We need the piece that ends the base swing of a 50 kg robot arm. It fits on a fixed upright pin of 30 mm that stands on a flat pad; the room under the pin's head is 28.2 mm. Take the pin's axis and the pad as datum.

The robot's main axis is 320 mm away. A round dog of 30 mm hangs from the turning part, 190 mm from that axis, with its lower end 34 mm above the pad. It must pass the line between the two axes by 4 degrees, from either side, and then be blocked. Two fixed lugs have faces 74 mm to either side of that line, from 32 to 72 mm toward the main axis and 24 mm high.

Stay outside a radius of 173 mm about the main axis, and below 52 mm. The dog pushes with up to 47 kN. The place is dusty. 300 a year.

A fixed block would stop the dog short of the line from both sides, so this is a lever that the dog tips over against one lug or the other. It tilts 18 degrees each way.

The plate is 28 thick, which leaves 0.2 under the pin's head. Rounded wings 80 from the pivot meet the lug faces. A nose at the end rises to 49, so it overlaps the dog by about 15 while the plate passes below it. The nose ends 143 from the pivot, 4 outside the forbidden radius.

The dog acts 130 from the pivot and the lug 64, so the lug takes 47 x 130 / 64 = 95 kN. The nose bends at its foot: 47 kN at its top edge, 21 above the plate, gives about 235 MPa, which C45 bears. The outline and the raised nose are milled from plate, and the 30 bore is finished in the same clamping.

CAD program (build123d, mm):

```python
"""Swing stop."""

import math
from typing import NamedTuple
from build123d import *

LEAD_IN = 0.8  # chamfer at the mouth of a seat
EDGE = 0.5  # chamfer on turned ends and shoulders
REAMED = 0.25  # what the reamer takes off a dowel hole's diameter
PITCH = {3: 0.5, 4: 0.7, 5: 0.8, 6: 1, 8: 1.25, 10: 1.5, 12: 1.75, 16: 2}
CORD = 2
CORD_GROOVE = 2.8
CENTRE = ((0, 0),)
ON, UNDER = (Align.CENTER, Align.CENTER, Align.MIN), (Align.CENTER, Align.CENTER, Align.MAX)


def tap_drill(d):
    return round(d - PITCH[d] + 0.01, 1)


def polar(r, angle, x=0, y=0):
    return x + r * math.cos(math.radians(angle)), y + r * math.sin(math.radians(angle))


def rectangle(x0, x1, y0, y1):
    return (x0, y0), (x1, y0), (x1, y1), (x0, y1)


def steps(z, *lands, edge=EDGE, inside=False):
    """The profile of a shaft or bore from z upward, one (diameter, z at its end) a land, with its outer corners chamfered."""
    way, points = -1 if inside else 1, []
    for k, (d, end) in enumerate(lands):
        for at, other, inward in ((z, k - 1, 1), (end, k + 1, -1)):
            rise = (d - lands[other][0]) * way / 2 if 0 <= other < len(lands) else math.inf
            c = 0 if rise <= 0.2 else rise if rise < edge + 0.1 else edge
            points += [(d - 2 * c * way, at), (d, at + c * inward)][::inward] if c else [(d, at)]
        z = end
    return [p for p, q in zip(points, [None, *points]) if p != q]


class Cut(NamedTuple):
    """Machined features on a plane whose normal points out of the metal.
    face: a disc d across, flat: the outline at with corner radius d, both depth above the plane.
    seat, sink, hole, tap, dowel, ring, and blind and reamed, which end in the drill's point: depth below it. inner: what is open before."""
    kind: str
    plane: Plane
    d: float
    depth: float
    at: tuple = CENTRE
    inner: float = 0
    through: bool = False

    @property
    def drilled(self):
        return self.depth + (0 if self.through else 3 * PITCH[self.d] if self.kind == "tap" else self.kind == "dowel")

    def places(self, rise=0):
        return [self.plane.location * Pos(x, y, rise) for x, y in self.at]


STOP_SWING = 18
STOP_FACE_Y = 74
STOP_HUB_D, STOP_THICK, STOP_WING_X, STOP_WING_R = 54, 28, 80, 12
STOP_WING_Y = (STOP_FACE_Y - STOP_WING_R - STOP_WING_X * math.sin(math.radians(STOP_SWING))) / math.cos(math.radians(STOP_SWING))
STOP_NOSE, STOP_NOSE_HIGH = [(108, 0, 13), (130, 0, 13)], 49
STOP_OUTLINE = [(0, 0, STOP_HUB_D / 2), (STOP_WING_X, -STOP_WING_Y, STOP_WING_R), STOP_NOSE[1], (STOP_WING_X, STOP_WING_Y, STOP_WING_R)]
STOP_PIN_D = 30
STOP_BORE = Cut("seat", Plane.XY.offset(STOP_THICK), STOP_PIN_D, STOP_THICK, through=True)


def outline(points, plane=Plane.XY, r=0):
    """A closed sketch through the points, its corners rounded by r."""
    with BuildSketch(plane) as sketch:
        Polygon(*points, align=None)
        if r:
            fillet(sketch.vertices(), r)
    return sketch.sketch


def hull(rounds, plane=Plane.XY):
    """The outline of a belt round circles (x, y, radius), listed anticlockwise."""
    normals = []
    for (x0, y0, r0), (x1, y1, r1) in zip(rounds, rounds[1:] + rounds[:1]):
        normals.append(math.degrees(math.atan2(y1 - y0, x1 - x0) - math.acos((r0 - r1) / math.hypot(x1 - x0, y1 - y0))))
    with BuildSketch(plane) as sketch:
        with BuildLine():
            for k, (x, y, r) in enumerate(rounds):
                u, v, s = rounds[(k + 1) % len(rounds)]
                CenterArc((x, y), r, normals[k - 1], (normals[k] - normals[k - 1]) % 360)
                Line(polar(r, normals[k], x, y), polar(s, normals[k], u, v))
        make_face()
    return sketch.sketch


def prism(sketch, plane, height, taper=0, mode=Mode.ADD):
    """Extrudes a sketch that lies on the plane."""
    return extrude(sketch, abs(height), dir=plane.z_dir * math.copysign(1, height), taper=taper, mode=mode)


def turn(profile, plane=Plane.XY, r=0, mode=Mode.ADD):
    """Revolves (diameter, z) points about the plane's normal; r rounds the corners that lie off the axis."""
    with BuildSketch(Plane(plane.origin, plane.x_dir, -plane.y_dir)) as sketch:
        Polygon(*[(d / 2, z) for d, z in profile], align=None)
        if r:
            fillet([v for v in sketch.vertices() if v.X > 0.01], r)
    return revolve(sketch.sketch, Axis(plane.origin, plane.z_dir), mode=mode)


def sleeve(outside, inside=None, plane=Plane.XY, mode=Mode.ADD):
    """A turned body between two profiles, both listed with rising z."""
    return turn(outside + (inside or [(0, outside[0][1]), (0, outside[-1][1])])[::-1], plane, mode=mode)


def cutter(cut):
    """The room that one feature of a cut leaves, about the origin."""
    r = cut.d
    with BuildPart() as room:
        if cut.kind == "face":
            Cylinder(r / 2, cut.depth + 1, align=ON)
        elif cut.kind == "ring":
            turn(rectangle(r + CORD - CORD_GROOVE, r + CORD + CORD_GROOVE, -cut.depth, 0))
        elif cut.kind == "seat":
            sleeve([(r, -cut.depth), (r, -LEAD_IN), (r + 2 * LEAD_IN, 0)])
        elif cut.kind in ("blind", "reamed"):
            turn([(0, -cut.depth - 0.3 * r), (r, -cut.depth), (r, 0), (0, 0)])
        elif cut.kind == "dowel" and not cut.through:
            drill = r - REAMED
            turn([(0, -cut.drilled - 0.3 * drill), *steps(-cut.drilled, (drill, -cut.depth), (r, 0), edge=0), (0, 0)])
        elif cut.kind == "tap" and not cut.through:
            sleeve(steps(-cut.drilled, (tap_drill(r), -cut.depth), (r, 0), edge=0))
        else:
            Cylinder(r / 2, cut.depth, align=UNDER)
    return room.part


def machine(*cuts):
    """Takes faces, seats and holes off the piece that is being built."""
    rooms = []
    for cut in cuts:
        if cut.kind == "flat":
            rooms.append(prism(outline(cut.at, cut.plane, cut.d), cut.plane, cut.depth + 1, mode=Mode.PRIVATE))
        else:
            room = cutter(cut)
            rooms += [place * room for place in cut.places()]
    if rooms:
        add(rooms, mode=Mode.SUBTRACT)


with BuildPart() as part:
    prism(hull(STOP_OUTLINE), Plane.XY, STOP_THICK)
    prism(hull(STOP_NOSE), Plane.XY, STOP_NOSE_HIGH)
    machine(STOP_BORE)

result = part.part
```
